Fitters work close to the belt drive under a lift's motor plate, and this part keeps their hands out of the motor's end of it. Take the screw's axis and the plate's underside as datum: the plate is 210 mm wide and 25 mm thick, ends at 334 mm, and has M6 threads in the middle of both long edges at 60 and 300 mm. The motor pulley turns at 229 mm and reaches 69 mm down. A brake 190 mm across surrounds the screw's axis, its top 72 mm down, and two 30 mm posts stand at 84 mm along and 84 mm to each side. A second cover starts at 19 mm. It carries no load but must come off for service; 36 are wanted a year.

With no load to carry, 2 mm DC01 sheet is enough, laser cut, folded and painted.

It is a tray. The floor lies 78 to 80 mm below the plate, 9 mm clear of the pulley. Two sides fold up to the plate's long edges, and a flap closes the end beyond the motor. The sides run on as flat ears to 20 mm, 1 mm short of the other cover.

Towards the screw the floor narrows to a 134 mm tongue, which passes between the posts with 2 mm on each side. Its end is cut to a 97 mm radius, 2 mm from the brake. The tray alone leaves openings round the posts: they are up to 26 mm across, and the belt runs 27 mm from the middle of the widest, so a finger could reach it from below. So a 2 mm closing plate lies under the floor at each post, from 20 to 140 mm along and from 60 to 115 mm to the side, cut 2 mm clear of brake and post. The notch for the post opens towards the tongue, so that the plate goes in from the side; two M6 screws hold it to rivet nuts in the floor, at 125 mm along and 75 and 95 mm to the side. One shape, turned over, serves both sides. It can't be one with the tray, which the posts would then stop from sliding off. So it is a piece of its own, and the model below has only the holes for its rivet nuts. Its designer is asked for two to a tray, 72 a year, in the same sheet and paint, with 7 mm holes for the screws. No lift may run without them. The tongue's corners reach back to 70 mm along: if they ended at 78, they would leave a 9 mm hole between brake and post, 15 mm from the belt, and a fingertip goes in there. With the longer tongue the largest hole is 7.5 mm, 16 mm from the belt, too small for a finger to reach it.

The second cover has no floor, and leaves openings just as wide round the other two posts, 35 mm from the belt. Its designer is asked to close its underside too, with no hole over 7.5 mm.

Four 7 mm holes match the plate's M6 threads, with some play for folding error. The tray slides off endways, away from the screw, once the closing plates are off and those four are out.

The model, in CadQuery:

```python
"""Belt guard. A tray under the motor's pulley, with a tongue that reaches to the brake; z = 0 is its underside."""

import cadquery as cq

SIDES = (-1, 1)
PLATE_SIZE = 210
FOOT_PLATE_Z = 55
FOOT_PLATE_THICK = 20
SPACER_Z = FOOT_PLATE_Z + FOOT_PLATE_THICK
BRAKE_D = 190
BELT_CENTRES = 229
SPACER_LENGTH = 143
MOTOR_PLATE_Z, MOTOR_PLATE_THICK = SPACER_Z + SPACER_LENGTH, 25
MOTOR_Z = MOTOR_PLATE_Z + MOTOR_PLATE_THICK
GUARD_SHEET, GUARD_Z, GUARD_FROM, GUARD_SEAM, GUARD_TONGUE, GUARD_SCREWS = 2, 138, 110, 20, (70, 134), (-55, 0, 60, 300)
CLOSING_SCREWS = [(125, 75), (125, 95)]  # they hold a closing plate, a piece of its own, under the floor at each post
RIVET_NUT, RIVET_NUT_HEAD = 9, 12  # M6, countersunk, so that the closing plate lies flat
CLEARANCE = {3: 3.4, 4: 4.5, 6: 6.6, 8: 9, 10: 11, 12: 13.5, 16: 17.5}

MOTOR_PLATE_END = BELT_CENTRES + PLATE_SIZE / 2
GUARD_HOLES = [(x, MOTOR_PLATE_THICK / 2 + MOTOR_PLATE_Z - GUARD_Z) for x in GUARD_SCREWS if x > GUARD_SEAM]
GUARD_HIGH = MOTOR_Z - GUARD_Z - 2


def block(x0, x1, width, z0, z1):
    """A box from x0 to x1 and z0 to z1, centred on y = 0."""
    return cq.Workplane("XY", origin=(x0, 0, z0)).box(x1 - x0, width, z1 - z0, centered=(False, True, False))


t, half, high = GUARD_SHEET, (PLATE_SIZE + GUARD_SHEET) / 2, GUARD_HIGH
length, flap = MOTOR_PLATE_END - 2 * t - GUARD_FROM, PLATE_SIZE - 6 * t
tray_end, flap_end = GUARD_FROM + length, MOTOR_PLATE_END + 2 * t

# floor and side walls, folded with an inner radius of t
tray = (
    block(GUARD_FROM, tray_end, 2 * half + t, 0, high)
    .edges("|X and <Z").fillet(2 * t)
    .cut(block(GUARD_FROM, tray_end, 2 * half - t, t, high).edges("|X and <Z").fillet(t))
)

# end flap, folded up from the floor
end = (
    block(tray_end - t, flap_end, flap, 0, high)
    .edges("|Y and >X and <Z").fillet(2 * t)
    .cut(block(tray_end - t, flap_end - t, flap, t, high).edges("|Y and >X and <Z").fillet(t))
)

# tongue, cut out round the brake
tongue = block(GUARD_TONGUE[0], GUARD_FROM, GUARD_TONGUE[1], 0, t).cut(
    cq.Workplane("XY").circle(BRAKE_D / 2 + t).extrude(t)
)

# side walls carried on to the seam
wings = (
    cq.Workplane("XY", origin=(GUARD_SEAM, 0, 3 * t))
    .pushPoints([(0, s * half) for s in SIDES])
    .box(GUARD_FROM - GUARD_SEAM, t, high - 3 * t, centered=(False, True, False))
)

screw_holes = (
    cq.Workplane("XZ")
    .pushPoints(GUARD_HOLES)
    .circle((CLEARANCE[6] + 0.4) / 2)
    .extrude(half + t, both=True)
)

result = (
    tray.union(end)
    .union(tongue)
    .union(wings)
    .cut(screw_holes)
    .faces("<Z").workplane(origin=(0, 0, 0))
    .pushPoints([(x, s * y) for s in SIDES for x, y in CLOSING_SCREWS])
    .cskHole(RIVET_NUT, RIVET_NUT_HEAD, 90, depth=t)
)
```
